On each pod of a toy quadcopter, an opening in the deck shows a motor and a turning propeller hub, and a cover must close it and stop the motor from creeping up out of its gear mesh. The datum is the floor under the rotor shaft, with x outward: the deck is at z = 22.5 with an opening up to 13.4 mm wide from x = -20.5 to 6.2, the hub is 6 mm across from z = 24.5 up, the 7 mm motor stands at x = -12.6 with its top at z = 26.6, and two 0.8 mm leads leave that top and go down into the arm on the inboard side. Two posts with cored holes for 1.4 mm screws end at z = 24.4, at radius 6.6 and ±141 degrees, the blades sweep above z = 39, and the yearly need is 800,000.

The motor is taller than the hub's foot, so the cap has two levels: a low neck round the hub, up to z = 25.4, and a dome over the motor, up to z = 29.3. It is an ABS moulding with 1 mm walls, parted at its rim, and it draws straight.

Two pads of 1.6 mm hang from the dome's ceiling and end at z = 26.6, on the motor's rim. They keep it down and leave 1.7 mm between motor and ceiling for the leads. The dome's centre lies 1.2 mm inboard of the motor's, which opens about 4 mm behind the can for the leads to turn down.

The hub passes through a 6.8 mm hole with just under 0.4 mm all round, so little fibre gets in. Two screw holes sit over the posts, where the neck's roof lies directly on them. Small ribs line the neck's sides.

The part in CadQuery (millimetres):

```python
"""Motor cap."""

import math
import cadquery as cq

WALL = 1
DRAFT = 1
INNER_R = 0.3
CLEAR_D = 1.6
DECK_Z = 22.5
MODULE, PINION_TEETH, GEAR_TEETH = 0.4, 9, 54
MOTOR_X = -MODULE * (PINION_TEETH + GEAR_TEETH) / 2
MOTOR_D, MOTOR_L, MOTOR_Z = 7, 20, 6.6
POST_R = 6.6
POST_ANGLE = 141
CAP_R, CAP_Z, CAP_LEAN, CAP_EDGE, CAP_HOLE = 7.2, 25.4, 10, 0.7, 6.8
DOME_X, DOME_R, DOME_Z = -13.8, 7.7, 29.3
CAP_RIBS, CAP_RIB_PITCH, CAP_RIB_D = 4, 2, 1.2
PAD_D = 1.6  # two pads keep the motor in mesh


def polar(radius, angle):
    return radius * math.cos(math.radians(angle)), radius * math.sin(math.radians(angle))


def post(d, z0, z1, lean=DRAFT):
    """A round post or hole, d across at z0, that narrows toward z1."""
    height = abs(z1 - z0)
    return cq.Solid.makeCone(
        d / 2,
        d / 2 - height * math.tan(math.radians(lean)),
        height,
        cq.Vector(0, 0, z0),
        cq.Vector(0, 0, z1 - z0),
    )


def cap_form(inset=0):
    """The low neck round the hub, and the dome over the motor."""
    edge = max(CAP_EDGE - inset, INNER_R)
    neck = (
        cq.Workplane("XY", origin=(MOTOR_X / 2, 0, DECK_Z))
        .slot2D(-MOTOR_X + 2 * (CAP_R - inset), 2 * (CAP_R - inset))
        .extrude(CAP_Z - inset - DECK_Z, taper=CAP_LEAN)
        .faces(">Z")
        .edges()
        .fillet(edge)
    )
    dome = (
        cq.Workplane("XY", origin=(DOME_X, 0, DECK_Z))
        .circle(DOME_R - inset)
        .extrude(DOME_Z - inset - DECK_Z, taper=CAP_LEAN)
        .faces(">Z")
        .edges()
        .fillet(edge)
    )
    return neck.union(dome)


ribs = (
    cq.Workplane("XY", origin=(-(CAP_RIBS - 1) * CAP_RIB_PITCH / 2, 0, 0))
    .rarray(CAP_RIB_PITCH, 2 * CAP_R - CAP_RIB_D / 2, CAP_RIBS, 2)
    .eachpoint(post(CAP_RIB_D, DECK_Z, CAP_Z - CAP_EDGE))
)
pad_y = (MOTOR_D - PAD_D / 2) / 2
pads = (
    cq.Workplane("XY")
    .pushPoints([(MOTOR_X, -pad_y), (MOTOR_X, pad_y)])
    .eachpoint(post(PAD_D, DOME_Z - WALL, MOTOR_Z + MOTOR_L))
)
screw_holes = (
    cq.Workplane("XY", origin=(0, 0, CAP_Z))
    .pushPoints([polar(POST_R, POST_ANGLE), polar(POST_R, -POST_ANGLE)])
    .circle(CLEAR_D / 2)
    .extrude(-WALL)
)

result = (
    cap_form()
    .union(ribs)
    .cut(cap_form(WALL))
    .union(pads)
    .cut(cq.Workplane(obj=post(CAP_HOLE, CAP_Z, DECK_Z)))
    .cut(screw_holes)
)
```
